Please design the foot lever of a caster brake. It must latch by itself when trodden down, and let go by toe.

Zero is its pivot with the brake off; x runs rearward, z up. The pivot is a pair of 4.6 mm eyes in two arms, 1.9 mm thick, inner faces 36.6 mm apart, rounded 4.4 mm about the eyes. From there their top edges run level forward to x = -11, 4.4 mm above the pivot. Treading must force the arms down, so that the pivot sinks 8 mm and moves 2.5 forward.

It pushes off against a fixed sheet roof, whose underside is 7.1 mm above the pivot and falls rearward at 11.5 degrees. The roof ends at x = +7.8. A ridge 2.3 mm deep crosses it at x = -3.8. A slot in the roof is 20 mm wide from x = -28 to -11.5, then 11 mm wide to +2.5.

Stay below z = 26 and within 47 mm behind the pivot. Allow 450 N on the pivot and 85 N for the release. Greased; 200,000 a year.

I make it a toggle from one bent strip. Two shoulders, about 13 mm from the pivot, bear under the roof. As the pad goes down they slide rearward, force the pivot down, climb the ridge and drop behind it. That is the latch.

Between the shoulders a lug 10 mm wide passes up through the slot. It stops against the slot's rear end, and its 18 mm head, which enters through the wide part, is what the toe pushes. 85 N at about 15 mm from the neck gives 210 MPa.

The pivot tabs are 4 x 1.9 mm, 4.4 across the diagonal, so they turn in the 4.6 mm eyes. At 225 N each they bend to about 120 MPa. Two more tabs rest on the arms when the pad is up.

The pad is 36 mm wide and gently curved, and its tip ends 34 mm behind the pivot. C45, 1.9 mm, cut and bent in a progressive die, then hardened because the shoulders slide under load, and zinc plated.

The part in OpenSCAD (millimetres):

```openscad
// Pedal.

$fn = 96;

EAR_R = 4.4;
PEDAL_T = 1.9;
PEDAL_BEND = 2.85;
PEDAL_W = 36;
HEEL_X = -4;
TAB_W = 4;
TAB_L = 2.3;
STOP_W = 2.9;
TOGGLE_TILT = 70;
TOGGLE_L = 6.4;
LUG_W = 10;
LUG_ROOT = 0.6;
LUG_HEAD_W = 18;
LUG_HEAD_L = 8;
LUG_CORNER = 2;
KNEE_X = 2.2;
KNEE = 39;
SHANK_L = 4.5;
PAD_R = 92;
PAD = 17;
TIP_L = 2.2;
PAD_CORNER = 8;
LUG = 53;
LUG_L = 14.2;
STOP_BACK = TOGGLE_L + (PEDAL_BEND + PEDAL_T / 2 - (PEDAL_BEND + PEDAL_T) * cos(TOGGLE_TILT) - EAR_R) / sin(TOGGLE_TILT);

ARC_STEP = 1; // degrees a facet, fine enough for PAD_R
eps = 0.01;

// A station is [x, z, heading]; this is the one a run further on
function ahead(at, size, turn) =
    let (step = turn == 0 ? size : 2 * size * sin(abs(turn) / 2))
    [
        at[0] + step * cos(at[2] + turn / 2),
        at[1] + step * sin(at[2] + turn / 2),
        at[2] + turn
    ];

function stations(at, runs, i = 0) =
    i == len(runs) ? [at] :
    let (
        size = runs[i][0],
        turn = runs[i][1],
        n = max(1, ceil(abs(turn) / ARC_STEP))
    )
    [
        at,
        for (k = [1 : 1 : n - 1]) ahead(at, size, turn * k / n),
        each stations(ahead(at, size, turn), runs, i + 1)
    ];

// Point of the sheet's skin, d to the left of a station
function beside(s, d) = [s[0] - d * sin(s[2]), s[1] + d * cos(s[2])];

// Profile of a bent sheet from the heel on, by runs of [length, 0] if straight or [radius, turn] if bent.
module sheet(heading, runs) {
    path = stations([HEEL_X, 0, heading], runs);
    polygon(concat(
        [for (s = path) beside(s, PEDAL_T / 2)],
        [for (i = [len(path) - 1 : -1 : 0]) beside(path[i], -PEDAL_T / 2)]
    ));
}

// Stands profiles up in XZ, centred across the pedal
module across(width) {
    rotate([90, 0, 0])
        linear_extrude(height = width, center = true)
            children();
}

// Puts children at the end of a sheet, with x straight ahead and z through the sheet
module at_end(heading, runs) {
    path = stations([HEEL_X, 0, heading], runs);
    end = path[len(path) - 1];
    translate([end[0], 0, end[1]])
        rotate([0, -end[2], 0])
            children();
}

bend = PEDAL_BEND + PEDAL_T / 2;
heel = [bend, -TOGGLE_TILT];

pad_runs = [[KNEE_X - HEEL_X, 0], [bend, KNEE], [SHANK_L, 0], [PAD_R, -PAD], [TIP_L, 0]];
toggle_runs = [heel, [TOGGLE_L, 0]];
lug_runs = [heel, [TOGGLE_L + LUG_ROOT, 0], [bend, LUG], [LUG_L, 0]];

tabs_w = PEDAL_W + 2 * TAB_L;

module pad_corners() {
    for (side = [0, 1])
        mirror([0, side, 0])
            linear_extrude(height = 2 * PEDAL_T, center = true)
                translate([-PAD_CORNER, PEDAL_W / 2 - PAD_CORNER])
                    difference() {
                        square(PAD_CORNER + eps);
                        circle(r = PAD_CORNER);
                    }
}

// The body as far as the shoulders
module body() {
    difference() {
        across(PEDAL_W) {
            sheet(0, pad_runs);
            sheet(180, toggle_runs);
        }
        at_end(0, pad_runs) pad_corners();
    }
}

// The lug's neck and head
module lug() {
    across(LUG_W) sheet(180, lug_runs);
    at_end(180, lug_runs)
        linear_extrude(height = PEDAL_T, center = true)
            hull() {
                translate([-LUG_HEAD_L, -LUG_HEAD_W / 2])
                    square([LUG_HEAD_L - LUG_CORNER, LUG_HEAD_W]);
                for (side = [-1, 1])
                    translate([-LUG_CORNER, side * (LUG_HEAD_W / 2 - LUG_CORNER)])
                        circle(r = LUG_CORNER);
            }
}

// The tabs
module tabs() {
    cube([TAB_W, tabs_w, PEDAL_T], center = true);
}

module stops() {
    at_end(180, [heel])
        translate([TOGGLE_L - STOP_BACK + STOP_W / 2, 0, 0])
            cube([STOP_W, tabs_w, PEDAL_T], center = true);
}

module pedal() {
    union() {
        body();
        lug();
        tabs();
        stops();
    }
}

pedal();
```
